Design the rear end wall of an open cradle that holds a twin resin cartridge. Datum: the main rod's axis, z up.

- Two 7.94 mm rods slide through it, at z = 0 and z = 33.
- Two M5 button-head screws (heads 9.5 mm) at z = ±16 pull it against the gun's body, which lies flat behind it.
- Steel strips 1.9 mm thick run forward from its edge and are joined to it for good: two flat ones at 26 mm either side, z = 21 to 34, and two curved ones of 26 mm inner radius about the datum, each from the horizontal to 40° short of the bottom.
- The cartridge in front reaches z = 46.5.
- The strips pull forward with 1.5 kN in daily use, centred at z = 5.5, and 2.5 kN when a nozzle is blocked.

Yearly need: 50,000, for wet building sites.

It is a flat part with four holes, and welding suits its joints to the steel strips, so I blank and pierce it from S355 strip, 4.76 mm thick, in one compound die.

The outline follows the strips: 52 mm wide, with straight sides for the flat ones and 26 mm arcs for the curved ones. Between the curved strips it reaches 28 mm below the datum in a rounded keel. The top is at 48 mm, just above the cartridge.

The rod holes are 8.4 mm. Powder coat, 0.07 mm thick, takes 0.14 mm of that, and the rods still have 0.3 mm of play. The screw holes are 5.5 mm. At least 9 mm of metal is left between holes, well over one thickness, so they pierce cleanly.

The upper screw carries 1,500 × 21.5 / 32 = 1,010 N, and its hole is the weak spot. At 2.5 kN it carries 1,680 N, half from each side on a 26 mm lever: 840 × 26 = 21,800 N·mm. Above the datum, 48 − 4.2 − 5.5 − 8.4 = 29.9 mm of metal is left across the holes, which gives 29.9 × 4.76² / 6 = 113 mm³ and 193 MPa on average, more beside the hole. S355 yields at 355 MPa, which leaves a factor of 1.8 for that peak. Strip of 3.42 mm would save about 36 g, but it has only 58 mm³ there: the average would be 375 MPa, over 5% past yield even without the peak.

The part in OpenSCAD (millimetres):

```openscad
// Rear plate. The main rod's axis is at the origin; the brief's z (up) is y here,
// and the thickness runs along z, from the front face at 0 to the rear.

$fn = 96;

ROD_GAP = 33;
SCREW_HOLE = 5.5;
CRADLE_R = 26;
PLATE_T = 4.76;
PLATE_TOP = 48;
PLATE_CORNER = 2;
KEEL_R = 19;
TROUGH_ANGLE = 50;
KEEL_Y = -(CRADLE_R - KEEL_R) / sin(TROUGH_ANGLE);  // reaches down between the curved strips
SCREW_Z = 16;
GUIDE_HOLE = 8.4;
REAR_HOLES = [[0, GUIDE_HOLE], [ROD_GAP, GUIDE_HOLE], [SCREW_Z, SCREW_HOLE], [-SCREW_Z, SCREW_HOLE]];

module end_outline() {
    hull() {
        for (side = [-1, 1])
            translate([side * (CRADLE_R - PLATE_CORNER), PLATE_TOP - PLATE_CORNER])
                circle(r = PLATE_CORNER);
        circle(r = CRADLE_R, $fn = 180);
        translate([0, KEEL_Y])
            circle(r = KEEL_R, $fn = 180);
    }
}

linear_extrude(height = PLATE_T)
    difference() {
        end_outline();
        for (hole = REAR_HOLES)
            translate([0, hole[0]])
                circle(d = hole[1]);
    }
```
